Design the piece that joins a prosthetic finger to the printed nylon shell on the wearer's hand. The finger slides round a curved steel track, and the bracket holds that track. Datum: the track's centre, x towards the middle of its arc, z to the back of the hand.

- Track: bore radius 13 mm, width 12 mm, arc ±89.5° about x. Rebates for the finger leave 9.6 mm of that width to bear on the bracket's crown. Four M2 screws point to the centre at ±80.5°, 3 mm each side of the middle plane; their tips reach radius 9.8 mm.
- The track has inward lugs, 6 mm wide and rounded to 2 mm radius, about a pin at radius 11 mm and +58.5°. The track is fitted along x.
- From that pin a 1.5 mm thick link runs out through the track in the middle plane. As the finger closes, it swings from 13° on the back side of x to 80° on the palm side.
- The finger sweeps outside radius 13 mm.
- The shell can be shaped to suit the bracket.
- Loads: 667 N at 24 mm from the centre, opening the finger; 200 N sideways at 85 mm.
- Sweat and washing. The finger must be removable. 500 a year.

The opening load is 667 N × 24 mm = 16 N m, through a piece no larger than the track's bore. I mill it from 6061-T6 bar and anodise it; that keeps it light and gives real threads for a finger that comes off.

The outside is a half round of 13 mm radius and 14 mm width, which follows the track over its whole arc. The inside is cut out 19 mm wide with 3 mm corner radii, leaving an arch that stands astride a ridge of the shell. Its feet are about 22 mm apart, so they and the glue help the four M3 screws, which have only an 8 mm square.

The track's M2 screws engage 3.2 mm of thread. The side load, tipping the track over its edge, is worst. Between its rebates that edge lies 4.8 mm from the middle plane. The far pair, 7.8 mm from it, takes most of the load: 200 × 85 × 7.8 / (2 × (7.8² + 1.8²)) = 1035 N each, or 162 MPa on the aluminium. It presses the screws towards the crown, and there the lugs' pocket leaves only 0.4 to 0.8 mm of aluminium beside two of the threads. That wall may give. The screws themselves miss this load if they are A4-80 stainless: an M2 then yields in shear at about 2.07 mm² × 350 MPa = 720 N. They must be 17-4 PH stainless, aged to H900, which yields at about 2.07 × 675 = 1400 N. A proof load must then show that wall and screws hold, before the hand is worn.

A 7 × 5 mm pocket, open towards the track, takes the lugs as the track is pushed on. From it a 2.5 mm slot runs across the whole crown and out on the palm side for the link. It cuts right through to the shell's ridge, so only the feet, 3.9 mm deep below it, join the bracket's two halves, and each half hangs on its own two M3 screws.

CAD program (CadQuery, mm):

```python
"""Bracket, built on the brief's datum. The track's angles below are counted from the straight finger; the brief's x lies at BRACKET_WAY, -31.5 degrees, among them."""

from math import cos, radians, sin, sqrt
import cadquery as cq

TRACK_IN_R = 13
TRACK_ENDS = (-121, 58)
SCREW_ANGLES, SCREW_Y = (-112, 49), 3
SCREW_D = 2
MOUNT_SCREW_L = 6
TRACK_PIN = (11, 27)
LINK_PIN_L = 6
LUG_R = 2
LUG_Y = LINK_PIN_L / 2
BRACKET_WAY = sum(TRACK_ENDS) / 2
BRACKET_W = 14
BRACKET_SEAT_X = 4
BRACKET_FOOT_X = -0.5
BRACKET_GAP = 19
BRACKET_FILLET = 3
LINK_WAY_X, LINK_WAY_W, LUG_ROOM = 3.4, 2.5, 0.5
BOLT_D = 3
BOLT_SPACING = 8


def polar(radius, angle, x=0):
    return x + radius * cos(radians(angle)), radius * sin(radians(angle))


def radial(angle, radius):
    """A place on the track, with Z pointing outward."""
    x, z = polar(radius, angle - BRACKET_WAY)
    return cq.Plane(origin=(x, 0, z), xDir=(0, 1, 0), normal=(x, 0, z))


def bracket_side():
    """The bracket's side view: an arch that stands astride a ridge of the shell."""
    foot_z = sqrt(TRACK_IN_R**2 - BRACKET_FOOT_X**2)
    ridge = (
        cq.Workplane("XY")
        .box(20, BRACKET_W, BRACKET_GAP)
        .edges("|Y")
        .fillet(BRACKET_FILLET)
        .translate((BRACKET_SEAT_X - 10, 0, 0))
    )
    return (
        cq.Workplane("XZ")
        .moveTo(BRACKET_FOOT_X, -foot_z)
        .threePointArc((TRACK_IN_R, 0), (BRACKET_FOOT_X, foot_z))
        .close()
        .extrude(BRACKET_W / 2, both=True)
        .cut(ridge)
    )


LUG_ROOM_Z = polar(TRACK_PIN[0], TRACK_PIN[1] - BRACKET_WAY)[1]


def bracket_ways():
    """Seen from the crown: a pocket for the track's lugs, and a slot for the long link."""
    origin = (LINK_WAY_X, 0, LUG_ROOM_Z)
    slot = (
        cq.Workplane("YZ", origin=origin)
        .center(0, -TRACK_IN_R)
        .rect(LINK_WAY_W, 2 * TRACK_IN_R)
        .extrude(TRACK_IN_R)
    )
    return (
        cq.Workplane("YZ", origin=origin)
        .rect(2 * (LUG_Y + LUG_ROOM), 2 * (LUG_R + LUG_ROOM))
        .extrude(TRACK_IN_R)
        .edges("|X")
        .fillet(LINK_WAY_W / 2)
        .union(slot)
    )


bolts = (
    cq.Workplane("YZ")
    .rarray(BOLT_SPACING, BOLT_SPACING, 2, 2)
    .circle(BOLT_D / 2)
    .extrude(TRACK_IN_R)
)

bracket = bracket_side().cut(bracket_ways()).cut(bolts)
for angle in SCREW_ANGLES:
    screws = (
        cq.Workplane(radial(angle, TRACK_IN_R))
        .pushPoints([(-SCREW_Y, 0), (SCREW_Y, 0)])
        .circle(SCREW_D / 2)
        .extrude(-MOUNT_SCREW_L)
    )
    bracket = bracket.cut(screws)

result = bracket
```
